- A hollow link between a robot's forearm-roll reducer and its wrist.
- Datum: the reducer's output face; Z runs toward the wrist.
- Reducer: spigot 110 mm, 12 M10 threads on a 164 circle, case 244 mm outside.
- Its input gear runs here in a 55 x 72 x 9 bearing, from Z 16, with a 55 x 68 x 8 lip seal behind it to keep the reducer's grease in.
- Wrist neck: face at Z 332, flange 136 mm, 16 M8 screws on a 120 circle; a 100 mm pilot enters it.
- Two 6 mm pins: one drops through the link into the reducer's case at X 101, Y 0, to set the roll's zero; the other, at X 0, Y 60, clocks the wrist neck.
- Shafts of 38 mm turn inside.
- Two calibration gauges, on seats 110 mm off the axis at Z 14 and 76 mm off at Z 304.
- A hose passes outside: stay within a 90 mm radius between the flanges.
- Bending up to 3,650 N m, torque 2,450.
- 300 a year.

The link hangs far out on the arm, so it is a light tube: A356 at T6, sand cast round one core. Only its two ends are turned, then drilled, and its two gauge seats milled.

The tube is 122 mm outside at its waist and about 101 inside, a section modulus of 95 cm³. The full 3,650 N m would raise 38 MPa there, and the torque adds 13 MPa of shear.

At the reducer a flange 26 mm thick takes the M10 screws. A wall inside it carries the bearing and the seal in stepped bores, cut in one line with the 110 mm spigot bore. A drilled gallery with an M10 thread lets grease into the reducer.

Toward the wrist the tube swells to 150 mm, so the M8 threads on the 120 circle have metal on both sides of them, and ends in a 100 mm pilot bore. Both gauge seats are cast on as small pads. A sand-cast face is too uneven to measure from, and can lie a millimetre out of place, so each pad carries 3 mm of stock and is milled flat, at 110 and 76 mm off the axis. The tube stays inside the 90 mm radius throughout.

The model, in CadQuery:

```python
"""Extension. Z counts from the elbow's axis, J3, toward the wrist; the reducer's output face lies at Z 956."""

import math
import cadquery as cq

FOREARM_LENGTH = 1480  # J3 to the wrist centre, along the forearm
STOCK = 3  # machining stock on castings
LEAD_IN = 0.5
PITCH = {4: 0.7, 8: 1.25, 10: 1.5}
TAP_DRILL = {4: 3.3, 8: 6.8, 10: 8.5}
CLEAR = {10: 11}
END_FLOAT = 0.2  # of a shaft between two bearings that each take thrust one way
FLANGE_DOWEL = 6
WRIST_ZERO_PIN = 6
J4_ZERO = (101, 0)
NECK_DOWEL = (0, 60)
J4_FACE = 956
J4_WALL = 972
J4_SPIGOT = 110
NECK_END = -192
EXTENSION_END, EXTENSION_SEAT = FOREARM_LENGTH + NECK_END, J4_FACE + 26
EXTENSION_OUTSIDE = [(108, J4_FACE - STOCK), (109, EXTENSION_SEAT + 1), (71, EXTENSION_SEAT + 6), (66, 1010), (62, 1060), (61, 1120),
                     (64, 1175), (71, 1220), (75, 1250), (74, 1268), (69, EXTENSION_END + STOCK)]
EXTENSION_INSIDE = [(J4_SPIGOT / 2 - STOCK, J4_FACE - STOCK), (J4_SPIGOT / 2 - STOCK, J4_WALL - STOCK), (31, J4_WALL - STOCK), (31, 996),
                    (51, 1012), (50, 1170), (44, 1250), (44, EXTENSION_END + STOCK)]
EXTENSION_GAUGES = ((-110, J4_FACE + 14), (-76, 1260))  # x and z of each seat
J4_INLET = (108, J4_FACE + 11)
SLEEVE_PILOT = 100

# diameter, z of the mouth, z of the floor
EXTENSION_BORES = ((J4_SPIGOT, J4_FACE, J4_WALL), (72, J4_WALL, J4_WALL + 9 + END_FLOAT), (68, J4_WALL + 9 + END_FLOAT, J4_WALL + 18),
                   (SLEEVE_PILOT, EXTENSION_END, EXTENSION_END - 13))


def blended(profile, line):
    """Draws the line with its corners rounded as far as their sides allow; those of flanges get a small radius."""
    for before, point, after in zip(line, line[1:], line[2:]):
        corner = cq.Vector(*point)
        a, b = corner - cq.Vector(*before), cq.Vector(*after) - corner
        turn = a.getAngle(b)
        reach = 0.45 * min(a.Length, b.Length, 90) if turn < 0.6 else 2.5 * math.tan(turn / 2)
        start, end = corner - a.normalized() * reach, corner + b.normalized() * reach
        profile = profile.lineTo(start.x, start.y).tangentArcPoint((end.x, end.y), relative=False)
    return profile.lineTo(*line[-1])


def gauge_pad(x, z):
    """The cast seat under a gauge plate, up to its milled face."""
    return (
        cq.Workplane("ZY", origin=(x, 0, z))
        .workplane(offset=-8)
        .placeSketch(cq.Sketch().rect(20, 40).vertices().fillet(4))
        .extrude(8, taper=8)
    )


def bored(d, mouth, floor):
    """A bore on the axis, with a lead-in at its mouth."""
    r, lead = d / 2, math.copysign(LEAD_IN, floor - mouth)
    return (
        cq.Workplane("XZ")
        .polyline([(0, mouth), (r + LEAD_IN, mouth), (r, mouth + lead), (r, floor), (0, floor)])
        .close()
        .revolve(360, (0, 0), (0, 1))
    )


def stepped(holes, d, depth, core, core_depth):
    """Holes down from their workplane, with a narrower core that goes on below."""
    return holes.circle(core / 2).extrude(-core_depth).union(holes.circle(d / 2).extrude(-depth))


def tapped(holes, m, depth, beyond=0):
    """beyond: how far the drill goes on under the thread."""
    return stepped(holes, m, depth, TAP_DRILL[m], depth + (beyond or 3 * PITCH[m]))


# casting
profile = blended(cq.Workplane("XZ").moveTo(*EXTENSION_OUTSIDE[0]), EXTENSION_OUTSIDE)
profile = blended(profile.lineTo(*EXTENSION_INSIDE[-1]), EXTENSION_INSIDE[::-1])
part = profile.close().revolve(360, (0, 0), (0, 1))
for x, z in EXTENSION_GAUGES:
    part = part.union(gauge_pad(x, z))

# turned faces
part = part.cut(cq.Workplane("XY", origin=(0, 0, 940)).circle(120).extrude(J4_FACE - 940))
part = part.cut(cq.Workplane("XY", origin=(0, 0, EXTENSION_END)).circle(120).extrude(1300 - EXTENSION_END))
part = part.cut(cq.Workplane("XY", origin=(0, 0, EXTENSION_SEAT)).circle(120).circle(72.5).extrude(1000 - EXTENSION_SEAT))

for d, mouth, floor in EXTENSION_BORES:
    part = part.cut(bored(d, mouth, floor))

# reducer flange: carrier screws and zero pin
face = cq.Workplane("XY", origin=(0, 0, J4_FACE))
part = part.cut(face.polarArray(164 / 2, 15, 360, 12).circle(CLEAR[10] / 2).extrude(EXTENSION_SEAT - J4_FACE))
part = part.cut(face.pushPoints([J4_ZERO]).circle(WRIST_ZERO_PIN / 2).extrude(EXTENSION_SEAT - J4_FACE))

# neck screws and dowel
end = cq.Workplane("XY", origin=(0, 0, EXTENSION_END))
part = part.cut(tapped(end.polarArray(120 / 2, 11.25, 360, 16), 8, 20))
part = part.cut(stepped(end.pushPoints([NECK_DOWEL]), FLANGE_DOWEL, 9, FLANGE_DOWEL - 0.2, 10))

# a grease hole, tapped at its mouth for a plug
inlet = cq.Workplane("ZX", origin=(0, J4_INLET[0] + 1, J4_INLET[1]))
part = part.cut(tapped(inlet, 10, 16, beyond=56 - 16))

# gauge screws
for x, z in EXTENSION_GAUGES:
    part = part.cut(tapped(cq.Workplane("ZY", origin=(x, 0, z)).pushPoints([(0, 7), (0, -7)]), 4, 7))

result = part
```
